Roof and two side walls of a dust-tight electrical enclosure on a vehicle; six a year. Datum: middle of its footprint on the flat lid below, z up, y to the rear; mm.

- Contents need 1,480 x 440 x 590 inside. Front and rear panels lift off.
- Lid threads M6: x ±768, y -155 and 200.
- Panel screws M4, through the side walls: y ±211, z 82.5 and 522.5.
- Left wall: two 120 fans at y ±80, z 302.5, screws on a 105 square. A filter hood covers them, M4 at y ±160, z 302.5 ±90. Fingers must not reach the blades, 1.85 behind the wall's inner face, with its mat out.
- Left wall: mains inlet, 50 hole at y 135, z 102.5, M4 on a 60 square.
- Right wall: extractor, M6 at y -100 and 140, z 108 and 468; air opening about 160 square, its middle at y 20, z 302.5.
- Right wall, inside: M6 earth stud, welded on, at y -180, z 422.5. The enclosure holds 400 V.
- Air flow 160 m³/h, welding dust.

Dust comes through joints, so roof and sides are one sheet with none between them: S235, 2 mm, laser-cut flat and folded four times into an arch 1,500 wide, 605 high and 450 deep. The two outer folds, made first while the sheet is still flat, turn 32 mm feet outward, where their screws can be reached from outside. Laid dry on the lid, the feet would let dust in under both, along 450 mm each. So before they are screwed down, each gets an unbroken bead of polyurethane sealant underneath, from end to end. It lies right under the fold and fills the hollow that the bend leaves above the lid, since a seal on the front or rear panel can't reach into it. The bead has to be cut before the shell comes off again.

For the fans, the wall is its own guard. Each has 17 slots, 3.8 wide at a pitch of 6, following the round duct. ISO 13857 allows slots up to 4 mm when the blades are at least 2 mm behind, and these are 3.85 mm behind the outer face. Unbroken slots would leave the bars between them too slender: 2.2 mm wide and up to 111 mm long, they'd let a slot open from 3.8 to 4 mm under about 5 N sideways on each. A fingertip 12 mm across turns about a sixth of its push sideways on each bar, so 30 N would get it past the limit. Every slot therefore has a 6 mm bridge across its middle, which makes the longest bars about nine times as stiff: now it takes about 48 N on each. The bars yield before that, though: a push of 60 to 80 N, only 10 to 13 N of it sideways on each, starts to bend them inward for good. That's still at least twice what unbroken slots would stand. So no separate grille is needed when the filter mat is out. The laser cuts the slots along with everything else.

The opposite wall has a 160 mm square opening for the extractor. Air therefore crosses the whole enclosure. The holes for filter and inlet are 5.4 mm, for pressed-in M4 nuts, since 2 mm of sheet holds too little thread. The earth stud, a bought part that isn't drawn here, is welded on before coating. Powder coating finishes it, with the stud and its contact face masked.

The part in CadQuery (millimetres):

```python
"""Cabinet shell."""

import math
import cadquery as cq

CLEAR = {3: 3.4, 4: 4.5, 5: 5.5, 6: 6.6, 8: 9, 10: 11, 12: 13.5, 16: 17.5}  # ISO 273 medium
CLINCH = {4: (5.4, 7.9, 2), 6: (8.7, 11, 4)}  # self-clinching nuts: shank, body, its height


def grid(xs, ys):
    return [(x, y) for x in xs for y in ys]


def four(x, y):
    return grid((-x, x), (-y, y))


DECK_Z = 460
DECK_T = 5
FRAME_Z = DECK_Z - DECK_T
SHEET = 2
BEND_R = 2
PLINTH = (50, 100, 5)
LID_Z = FRAME_Z + PLINTH[1] + DECK_T
CABINET_HALF, CABINET_Y, CABINET_H, CABINET_FOOT = 750, (1000, 1450), 605, 32
CABINET_MID, CABINET_DEEP = sum(CABINET_Y) / 2, CABINET_Y[1] - CABINET_Y[0]
CABINET_FEET = grid((-CABINET_HALF - 18, CABINET_HALF + 18), (1070, 1425))
PANEL_SCREW_Z = 220
INLET_AT, INLET_CUT, INLET_SCREWS = (-200, 135), 50, four(30, 30)  # mains inlet for welding and charging
SWITCH_BOX_AT = (1245, 848)
SWITCH_BOX_SCREWS = four(180, 120)
FAN_P = 105  # pitch of the four screw holes
FAN_BORE = 115.6  # air duct's inner diameter
FAN_AT, FAN_SCREWS = grid([0], (-80, 80)), four(FAN_P / 2, FAN_P / 2)
GUARD_SLOT, GUARD_PITCH, GUARD_ROWS = 3.8, 6, 17  # the wall guards the blades while the mat is out; ISO 13857: a slot of 4 at most, 2 or more from them
GUARD_BRIDGE = 6  # across the middle of every slot, so that a fingertip can't push the bars apart
FILTER_SCREWS = four(90, 160)


def shifted(points, x, y):
    return [(u + x, v + y) for u, v in points]


def bore(d, at, on):
    """Round cutters through the sheet whose outer face is the plane on."""
    return cq.Workplane(on).pushPoints(at).circle(d / 2).extrude(-SHEET)


def window(size, at, r, on):
    """Rectangular cutters with corner radius r, through the sheet below the plane on."""
    return cq.Workplane(on).pushPoints(at).rect(*size).extrude(-SHEET).edges("|X").fillet(r)


def mirrored(points, side):
    return [(side * x, y) for x, y in points]


FOOT_TOP = cq.Plane(origin=(0, 0, SHEET))
LEFT, RIGHT = [
    cq.Plane(origin=(side * CABINET_HALF, 0, CABINET_H / 2), xDir=(0, 0, -side), normal=(side, 0, 0))
    for side in (-1, 1)
]
PANEL_SCREWS = four(PANEL_SCREW_Z, CABINET_DEEP / 2 - 14)
SWITCH_BOX_HOLES = shifted(SWITCH_BOX_SCREWS, LID_Z + CABINET_H / 2 - SWITCH_BOX_AT[1], SWITCH_BOX_AT[0] - CABINET_MID)

# the folded sheet
INSIDE = CABINET_HALF - SHEET
half = [
    (INSIDE, CABINET_H - SHEET),
    (INSIDE, 0),
    (CABINET_HALF + CABINET_FOOT, 0),
    (CABINET_HALF + CABINET_FOOT, SHEET),
    (CABINET_HALF, SHEET),
    (CABINET_HALF, CABINET_H),
]
part = cq.Workplane("XZ").polyline(half + mirrored(half, -1)[::-1]).close().extrude(CABINET_DEEP / 2, both=True)
for radius, corners in (
    (BEND_R + SHEET, [(INSIDE, 0), (CABINET_HALF, CABINET_H)]),
    (BEND_R, [(CABINET_HALF, SHEET), (INSIDE, CABINET_H - SHEET)]),
):
    bends = [
        part.edges(cq.selectors.NearestToPointSelector((x, 0, z))).val()
        for x, z in corners + mirrored(corners, -1)
    ]
    part = part.newObject(bends).fillet(radius)

part = part.cut(bore(CLEAR[6], shifted(CABINET_FEET, 0, -CABINET_MID), FOOT_TOP))  # the bead of sealant under each foot isn't drawn
for side in (LEFT, RIGHT):
    part = part.cut(bore(CLEAR[4], PANEL_SCREWS, side))
part = part.cut(bore(CLEAR[6], SWITCH_BOX_HOLES, RIGHT))
part = part.cut(bore(INLET_CUT, [INLET_AT], LEFT))
part = part.cut(bore(CLINCH[4][0], shifted(INLET_SCREWS, *INLET_AT), LEFT))

# air inlets
for x, y in FAN_AT:
    part = part.cut(bore(CLEAR[4], shifted(FAN_SCREWS, x, y), LEFT))
for row in range(GUARD_ROWS):
    up = GUARD_PITCH * (row - GUARD_ROWS // 2)
    length = round(math.sqrt(FAN_BORE ** 2 - 4 * up ** 2)) - 4
    slots = [
        (x + up, y + way * (length + GUARD_BRIDGE) / 4)
        for x, y in FAN_AT
        for way in (-1, 1)  # either side of the bridge
    ]
    part = part.cut(window((GUARD_SLOT, (length - GUARD_BRIDGE) / 2), slots, 1, LEFT))
part = part.cut(bore(CLINCH[4][0], FILTER_SCREWS, LEFT))
part = part.cut(window((160, 160), [(0, 20)], 10, RIGHT))

result = part
```
